One deck per drone, 24 a year, carries the electronics and drops out through a belly opening 123 wide, from y 47 to 195 (x from the centre plane, y aft from the wing's leading edge).

- M3 screws hold it up at (±55, 54) and (±30, 188.5).
- Underneath: four speed controllers at x ±15 and ±45, each with M3 at y 140 and 172; and a power board on 4.2 mm press-in standoffs at (±44, 71) and (±44, 113).
- On top: a fifth controller with M3 at (-40, 86) and (-40, 118); an autopilot on 14 mm square pads at (±13, 80) and (±13, 128); a 26 x 50 radio at (38, 104), whose upright aerial needs a ground plane; and an 18 x 32 receiver at (0, 170).
- Cables pass in 8 mm grommets at (-34.5, 60), (-45.5, 60) and (53.5, 68).

The controllers weigh 172 g together and shed 20 W for three minutes. They may warm by 25 K. There is no fan.

Heat settles the material. The controllers and an aluminium deck of about 58 g store roughly 230 g x 0.9 J/gK = 207 J/K. Three minutes at 20 W is 3,600 J, so they warm by 17 K even if no air takes any away. Metal also gives the aerial its ground plane, which plywood or plastic wouldn't.

The deck is 5052-H32 sheet, 1.5 mm thick, laser-cut, tumbled and anodised. At 120 x 144 mm it passes the opening with 1.5 mm at each side and 2 mm at each end. Everything is a hole in a flat plate: 3.4 mm for the screws, 4.2 mm for the standoffs and 8 mm for the grommets.

Three windows save weight where no controller needs the metal. The largest, 40 x 30 mm, lies between the autopilot's pads, and one of 20 x 18 mm lies under the radio.

A press-in M3 standoff needs about 6 mm from its centre to any edge, or pressing it in bulges that edge and weakens the grip. So the third window, 61 x 14 mm, ends at x 39, which leaves 6.3 mm to the standoff at (44, 71); if it ended at x 42, it would leave 3.8 mm.

The controller's hole at (-40, 118) comes within 4.7 mm of the centre of the standoff at (-44, 113), and the brief fixes both places. So the laser leaves that hole out. It is drilled from above, 32 mm behind the one at (-40, 86), once the deck is anodised and the standoffs are pressed in. The program cuts it last, apart from the laser's sketch.

CAD program (build123d, mm):

```python
"""Avionics deck. It spreads the controllers' heat: with them it takes 210 J/K, so their 20 W of a three-minute hover warm it by 17 K at most."""

from build123d import *

CLEAR = {2: 2.2, 3: 3.4, 4: 4.5, 5: 5.3}  # clearance holes
MOUNT_VENT = 8
DECK_T = 1.5
DECK_Y = (49, 193)
DECK_WIDTH = 120
DECK_SCREWS = [(side * x, y) for x, y in ((55, 54), (30, 188.5)) for side in (1, -1)]
STANDOFF_D = 4.2
BOARD_SCREWS = [(x, y) for x in (-44, 44) for y in (71, 113)]
PUSHER_PADS = [(-34.5, 60), (-45.5, 60)]
DECK_GROMMETS = [*PUSHER_PADS, (53.5, 68)]
AUTOPILOT_Y = 104
LIFT_ESC_X = (15, -15, 45, -45)
LIFT_ESC_Y = 158
PUSHER_ESC_AT = (-40, 104)
ESC_HOLES = (-18, 14)
LIFT_ESC_SCREWS, PUSHER_ESC_SCREWS = [(x, LIFT_ESC_Y + y) for x in LIFT_ESC_X for y in ESC_HOLES], [(PUSHER_ESC_AT[0], PUSHER_ESC_AT[1] + y) for y in ESC_HOLES]
RADIO_AT = (38, 104)

with BuildPart() as deck:
    with BuildSketch():
        with Locations((0, sum(DECK_Y) / 2)):
            RectangleRounded(DECK_WIDTH, DECK_Y[1] - DECK_Y[0], 5)
        with Locations((0, AUTOPILOT_Y)):
            RectangleRounded(40, 30, 4, mode=Mode.SUBTRACT)
        with Locations((8.5, DECK_Y[0] + 14)):  # ends 6.3 from a standoff's centre
            RectangleRounded(61, 14, 4, mode=Mode.SUBTRACT)
        with Locations((RADIO_AT[0], RADIO_AT[1] - 8)):
            RectangleRounded(20, 18, 4, mode=Mode.SUBTRACT)
        with Locations(*DECK_GROMMETS):
            Circle(MOUNT_VENT / 2, mode=Mode.SUBTRACT)
        with Locations(*BOARD_SCREWS):
            Circle(STANDOFF_D / 2, mode=Mode.SUBTRACT)
        with Locations(*DECK_SCREWS, *LIFT_ESC_SCREWS, PUSHER_ESC_SCREWS[0]):
            Circle(CLEAR[3] / 2, mode=Mode.SUBTRACT)
    extrude(amount=DECK_T)
    with Locations(PUSHER_ESC_SCREWS[1]):  # not laser-cut: drilled after the standoffs are pressed in, as one is so near
        Hole(CLEAR[3] / 2)

result = deck.part
```
